Two people lie on beds that rest on two cross tubes, and the whole set tilts about one bolt. A pair of upright members, 84 mm apart between their inner faces, links the tubes to that bolt. Please design that member.

Datum is the tilt bolt, M16; x runs towards the feet and z up. The cross tubes are 50.8 mm square with 5.6 mm corner radii, centred at x = 0 and 385, both at z = -63. They run on through to either side. An M10 bolt that limits the tilt crosses at (126, -58), and an M4 screw holds a cable clip at (300, -44). At the lowest setting the control box's carrier comes up from below, to z = -81 at the usual tilt and z = -78 with the feet as far down as they go there, so keep clear of everything under z = -78 between x = 75 and 290.

Worst case is one rider alone, far out to one side: 8 kN down on one member at the bolt. 120 a year, outdoors.

All the interfaces lie in one plane, so this is a plate: 6.35 mm S355, laser-cut, with the clip hole tapped M4, and powder coated after welding.

The cross tubes pass through square openings with 0.3 mm of room. The openings keep both tubes parallel and let me weld round them. At least 11.8 mm of plate is left round each one.

Between the tubes the plate is a band about 76 mm deep. I step it up by 24 mm there, which puts its lower edge at z = -77.4 and clears the control box's carrier without making the band thinner. The gap is 3.5 mm at the usual tilt, but only 0.6 mm with the feet as far down as they go. Welding and paint can use that up, and the plate would then rub on the carrier, so the step must grow to 27 mm, which leaves 3.6 mm. The inside corners have radii of 20 to 30 mm, so the step does not start a crack.

The bolt hole is 16.3 mm, with 15.8 mm of plate above it. 8 kN presses on 16 x 6.35 mm, about 79 MPa, and shears the plate above with about 40 MPa. An 11 mm hole takes the tilt-limiting bolt.

The part in FreeCAD (millimetres):

```python
"""Cradle cheek, drawn flat about the tilt bolt: y here is the brief's z, and the thickness runs along z. Both cross tubes pass through it, and between them it arches over the control box's carrier."""

import math
import FreeCAD as App
import Part
from FreeCAD import Vector


def sin(degrees):
    return math.sin(math.radians(degrees))


def cos(degrees):
    return math.cos(math.radians(degrees))


class Section:
    def __init__(self, kind, w, h, wall):  # w and h are the outside sizes; box corners are two walls in radius
        self.kind, self.w, self.h, self.wall = kind, w, h, wall


T6 = 6.35
POST_SLEEVE = Section("box", 66.675, 66.675, 3.8)  # carries the tilt bolt, and its faces stop the tilt
SQUARE = Section("box", 50.8, 50.8, 2.8)
BUSH = Section("tube", 15.875, 15.875, 2.5)
CLEAR = {3: 3.2, 4: 4.5, 5: 5.5, 6: 6.6, 8: 9, 10: 11, 12: 13, 14: 16, 16: 16.3}  # clearance holes
POST_X = 1520
TILT = 10
CROSS_Z = -63
CROSS_CORNER = 2 * SQUARE.wall
CROSS_SWING = (SQUARE.w / 2 - CROSS_CORNER) * cos(TILT) + (SQUARE.h / 2 - CROSS_CORNER - CROSS_Z) * sin(TILT) + CROSS_CORNER
PIVOT = (POST_X - POST_SLEEVE.h / 2 - CROSS_SWING, 686)  # head-down, the front cross tube stops on the sleeve
LINK_FOOT = (385, 8)
CROSS_AT = (0, LINK_FOOT[0])
CROSS_TOP, CROSS_UNDER = CROSS_Z + SQUARE.h / 2, CROSS_Z - SQUARE.h / 2
TILT_STOP_Z = -58
TILT_STOP_X = (POST_X + POST_SLEEVE.h / 2 - PIVOT[0] + BUSH.w / 2 - TILT_STOP_Z * sin(TILT)) / cos(TILT)
CHEEK_CLIP = (300, -44)


def outline(*corners):
    """A face through corners (x, y, radius)."""
    points = [Vector(x, y, 0) for x, y, radius in corners]
    bends = []
    for i, (x, y, radius) in enumerate(corners):
        point = points[i]
        back = (points[i - 1] - point).normalize()
        ahead = (points[(i + 1) % len(points)] - point).normalize()
        half = back.getAngle(ahead) / 2
        setback = radius / math.tan(half)
        middle = (back + ahead).normalize() * (radius / math.sin(half) - radius)
        bends.append((point + back * setback, point + middle, point + ahead * setback))
    edges = []
    for i, (start, middle, end) in enumerate(bends):
        edges.append(Part.LineSegment(bends[i - 1][2], start).toShape())
        edges.append(Part.Arc(start, middle, end).toShape())
    return Part.Face(Part.Wire(edges))


low, high, rear, arch = CROSS_UNDER - 13, CROSS_TOP + 12, CROSS_AT[1] + 40, 24
cheek = outline((-40, low, 10), (36, low, 15), (62, low + arch, 20), (rear - 125, low + arch, 20), (rear - 85, low, 20), (rear, low, 10), (rear, high, 10),
                (rear - 85, high, 20), (rear - 125, high + arch, 20), (56, high + arch, 30), (16, 24, 24), (-26, 24, 22), (-40, high, 20)).extrude(Vector(0, 0, T6))

holes = [Part.makeCylinder(CLEAR[16] / 2, T6)]
w, h, r = (SQUARE.w + 0.3) / 2, (SQUARE.h + 0.3) / 2, 2 * SQUARE.wall
for x in CROSS_AT:
    holes.append(outline((x - w, CROSS_Z - h, r), (x + w, CROSS_Z - h, r), (x + w, CROSS_Z + h, r), (x - w, CROSS_Z + h, r)).extrude(Vector(0, 0, T6)))
holes.append(Part.makeCylinder(CLEAR[10] / 2, T6, Vector(TILT_STOP_X, TILT_STOP_Z, 0)))
holes.append(Part.makeCylinder(4 / 2, T6, Vector(*CHEEK_CLIP, 0)))

result = cheek.cut(holes)
Part.show(result)
```
